Two coaxial rings in a stove's cartridge lock must go back to their rest position when the stove comes off. Heights are from the lower ring's top face.

- In use the lower ring turns 45° anticlockwise, seen from above, against the upper one.
- Lower ring: a blind hole 9 mm deep, 1.8 wide at its mouth, at radius 9.8.
- Upper ring: a 1.2 mm hole at radius 9.4 through a roof from 7.25 to 8.85. At rest it stands straight above the other hole, and 12 mm above the roof is free.
- Between the rings, the room runs from radius 8.45 to 10.2.
- Torque: at least 3 Nmm at rest, at most 15 Nmm when turned.
- At assembly the rings close along their axis. Over the last 7.3 mm they can no longer be twisted to preload the spring.
- 200,000 a year, in damp air.

A torsion coil with two upright legs fits the ring-shaped room and needs no fastening: each leg just stands in its hole. It is bent from 0.6 mm stainless spring wire.

Fitted at rest, the coil has 2.95 turns at a mean radius of 9.3 mm, which gives about 7 Nmm per radian. Wound up by 30° at assembly it holds the rings with 3.7 Nmm, and after the 45° turn with 9.2 Nmm. The wire then sees about 430 MPa, low for spring steel.

The program draws the spring free: 2.85 turns at a mean radius of 9.6 mm, with the upper leg 36° anticlockwise of the lower one, seen from above. Bent with its legs in line, as they stand when fitted, it would give no torque at rest, where 3 Nmm are needed. Of the 36°, 30° wind the spring, and about 6° are lost to the legs' play in their holes (0.9 mm in all). The free coil reaches out to a radius of 9.9, so it still fits the room.

It is wound left-handed, so that the lower ring's anticlockwise turn tightens it. The coil shrinks to a radius of about 8.9 and still clears the inner wall.

The upper leg is 9 mm long and stands 7.5 mm above the roof. It is therefore through its hole before the rings reach the last 7.3 mm, and the twist that preloads the spring can be given in time.

CAD program (CadQuery, mm):

```python
"""Return spring, drawn free, not as fitted. The lower ring's top face is at z = 14.65."""

from math import atan2, degrees, sqrt
import cadquery as cq

first_lug = 90
# Free, the upper leg is 36 degrees anticlockwise of the lower one. Fitted at rest, the legs are in line: 2.95 turns at radius 9.3
coil_r, coil_wire, coil_turns, coil_pitch, coil_z = 9.6, 0.6, 2.85, 0.83, 18.1
coil_bend, coil_legs, coil_angle = 1.5, (11, 9), 45


def coil_path():
    """A left-hand coil with one leg down in the lower ring. The other is long: it is through the upper ring's roof
    while the rings can still be twisted, so a twist winds the spring as they go together"""
    coil = cq.Wire.makeHelix(
        coil_pitch, coil_turns * coil_pitch, coil_r, center=cq.Vector(0, 0, coil_z), lefthand=True
    ).Edges()[0]
    legs = []
    for end, way in (0, -1), (1, 1):
        along, up = coil.tangentAt(end) * way, cq.Vector(0, 0, way)
        rise = along.dot(up)
        level = (along - up * rise).normalized()
        bend = coil.positionAt(end)
        foot = bend + level * (coil_bend * (1 - rise)) + up * (coil_bend * sqrt(1 - rise**2))
        legs.append((bend, foot, foot + up * coil_legs[end]))
    (bend_0, foot_0, tip_0), (bend_1, foot_1, tip_1) = legs
    line = cq.Wire.assembleEdges(
        [
            cq.Edge.makeLine(tip_0, foot_0),
            cq.Edge.makeTangentArc(foot_0, cq.Vector(0, 0, 1), bend_0),
            coil,
            cq.Edge.makeTangentArc(bend_1, coil.tangentAt(1), foot_1),
            cq.Edge.makeLine(foot_1, tip_1),
        ]
    )
    turn = first_lug + coil_angle - degrees(atan2(tip_0.y, tip_0.x))
    return line.rotate(cq.Vector(0, 0, 0), cq.Vector(0, 0, 1), turn)


path = coil_path()
tip = cq.Workplane(obj=path).vertices("<Z").val().toTuple()
spring = (
    cq.Workplane("XY", origin=tip)
    .circle(coil_wire / 2)
    .sweep(cq.Workplane(obj=path), transition="transformed")
)

result = spring
```
